We need a cover for the shoulder motor of a welding robot. It keeps spatter, dust and hands off the motor and its plugs.

Datum: the turret's machined side face, centred on the shoulder axis.
- The face is flat out to 115 mm radius, with a 196 mm opening and six M5 threads on a 216 mm circle.
- The motor stands 101 mm proud of the face. Its body stays within 60 mm of the axis.
- An encoder socket looks outwards 77 mm above the face, its mouth 54 mm off the axis. Leave at least 10 mm there for plug and lead.

The 1.3 kW motor warms the space inside. The cover carries no working load, but it will be knocked and leaned on. It comes off for motor service. Make 1,500 a year.

The motor is round enough in outline to go under a plain cup, and a cup without undercuts suits a permanent mould. At 1,500 a year the die pays, and A356 passes the motor's heat outwards better than a plastic cover would.

The cup is 144 mm across at its foot and narrows by 2° a side, so it leaves the die freely. Walls and top are 4 mm. Inside it is 106 mm deep, which leaves 5 mm beyond the motor's end. At the encoder socket the inner radius is about 65 mm, so plug and lead get 11 mm.

The flange reaches 115 mm radius, as far as the turret's flat, and covers the 196 mm opening. It is 7 mm thick, with its underside faced to sit flat. Six 5.5 mm holes have seats sunk 1 mm, which gives the screw heads a flat bearing on the cast skin. A 12 mm radius rounds the top edge, where people will knock it.

CAD program (FreeCAD, mm):

```python
"""Shoulder motor cover."""

import math
import FreeCAD as App
import Part
from FreeCAD import Vector

CLEARANCE = 5.5  # M5
COUNTERBORE = 10
BARREL_LEFT = 90
SHOULDER_CUP_R, SHOULDER_CUP_END, SHOULDER_CUP_RIM = 70, 200, 115


def polar(r, angle):
    return r * math.cos(math.radians(angle)), r * math.sin(math.radians(angle))


def ring(count, circle, start=0.0):
    return [polar(circle / 2, start + 360 * k / count) for k in range(count)]


def rounded(solid, radius, fillet):
    """The solid with its circular edge of that radius filleted."""
    edges = [e for e in solid.Edges if isinstance(e.Curve, Part.Circle) and abs(e.Curve.Radius - radius) < 1e-3]
    return solid.makeFillet(fillet, edges)


def cup(radius, rim, height, flange):
    """A motor cover: a drafted cup of 4 mm wall on a flange."""
    top = radius - (height - flange) * math.tan(math.radians(2))
    outside = Part.makeCone(rim, rim - 0.5, flange)
    outside = outside.fuse(Part.makeCone(radius, top, height - flange, Vector(0, 0, flange))).removeSplitter()
    for r, fillet in ((rim - 0.5, 2), (radius, 3), (top, 12)):
        outside = rounded(outside, r, fillet)
    inside = rounded(Part.makeCone(radius - 4, top - 4, height - 4), top - 4, 8)
    return outside.cut(inside)


grip = 6
sunk = 1
flange = grip + sunk
piece = cup(SHOULDER_CUP_R + 2, SHOULDER_CUP_RIM, SHOULDER_CUP_END - BARREL_LEFT, flange)

# Shoulder cover screws
holes = []
for x, y in ring(6, 216):
    holes.append(Part.makeCylinder(CLEARANCE / 2, flange + 2, Vector(x, y, -1)))
    holes.append(Part.makeCylinder(COUNTERBORE / 2, sunk + 1, Vector(x, y, grip)))

result = piece.cut(holes)
Part.show(result)
```
